- Grips the flat steel underside of a rack on a robot's round lifting table, twelve to a table at 30° steps.
- Datum: table's centre and the top of its deck; the pad's own middle line is 0°.
- Deck: aluminium, 8 thick, free from radius 230 to 390. For each pad it has five Ø20 through holes, at radius 298 and ±9.5°, 330 and 0°, 362 and ±10.5°.
- Height: at most 10 above the deck, or the lowered robot is too tall.
- Load: 0.82 kN each from a 1000 kg rack, up to 1.6 kN when it tilts, with 0.13 kN sideways as the table turns.
- Oil drips and dust occur.
- 36,000 a year; worn ones are replaced singly.

Grip and wear matter here, not strength. A sector from radius 277 to 383 has about 16,700 mm², so even 1.6 kN presses with only 0.1 MPa. Nitrile rubber stands the oil.

The pad is 5 mm thick, half the height allowed. Neighbours stay 15 mm apart with parallel edges, so a single pad can be prised off, and the corners are rounded to 4 mm so that they don't peel.

Five studs drop into the deck's holes. They locate the pad for gluing and take the sideways pull if the glue weakens. They are 5 mm long, so they end inside the 8 mm deck, and taper slightly to enter easily. A 12 mm hollow leaves a rubber ring under 4 mm thick, close to the pad's own section, so that it cures evenly. Compression moulding makes pad and studs in one shot.

CAD program (FreeCAD, mm):

```python
"""Pad."""

import math
import FreeCAD as App
import Part
from FreeCAD import Vector

PADS, PAD_IN, PAD_OUT, PAD_GAP, PAD_T = 12, 277, 383, 15, 5
PAD_STUDS, STUD_D, STUD_H = [(298, -9.5), (298, 9.5), (330, 0), (362, -10.5), (362, 10.5)], 20, 5


def polar(r, angle):
    return Vector(r * math.cos(math.radians(angle)), r * math.sin(math.radians(angle)), 0)


half = 180 / PADS
# The sides run parallel to the sector's rays, half a gap inside them
half_in = half - math.degrees(math.asin(PAD_GAP / 2 / PAD_IN))
half_out = half - math.degrees(math.asin(PAD_GAP / 2 / PAD_OUT))

face = Part.Face(Part.Wire([
    Part.LineSegment(polar(PAD_IN, -half_in), polar(PAD_OUT, -half_out)).toShape(),
    Part.Arc(polar(PAD_OUT, -half_out), polar(PAD_OUT, 0), polar(PAD_OUT, half_out)).toShape(),
    Part.LineSegment(polar(PAD_OUT, half_out), polar(PAD_IN, half_in)).toShape(),
    Part.Arc(polar(PAD_IN, half_in), polar(PAD_IN, 0), polar(PAD_IN, -half_in)).toShape(),
]))
pad = face.extrude(Vector(0, 0, PAD_T))
pad = pad.makeFillet(4, [e for e in pad.Edges if e.BoundBox.ZLength > PAD_T / 2])

# Hollow, tapered stud below the pad
base = Vector(0, 0, -STUD_H)
stud = Part.makeCone(STUD_D / 2 - 0.5, STUD_D / 2 - 0.1, STUD_H, base).cut(
    Part.makeCone(STUD_D / 2 - 3.5, STUD_D / 2 - 4, STUD_H, base))
pad = pad.fuse([stud.translated(polar(*s)) for s in PAD_STUDS]).removeSplitter()

result = pad
Part.show(result)
```
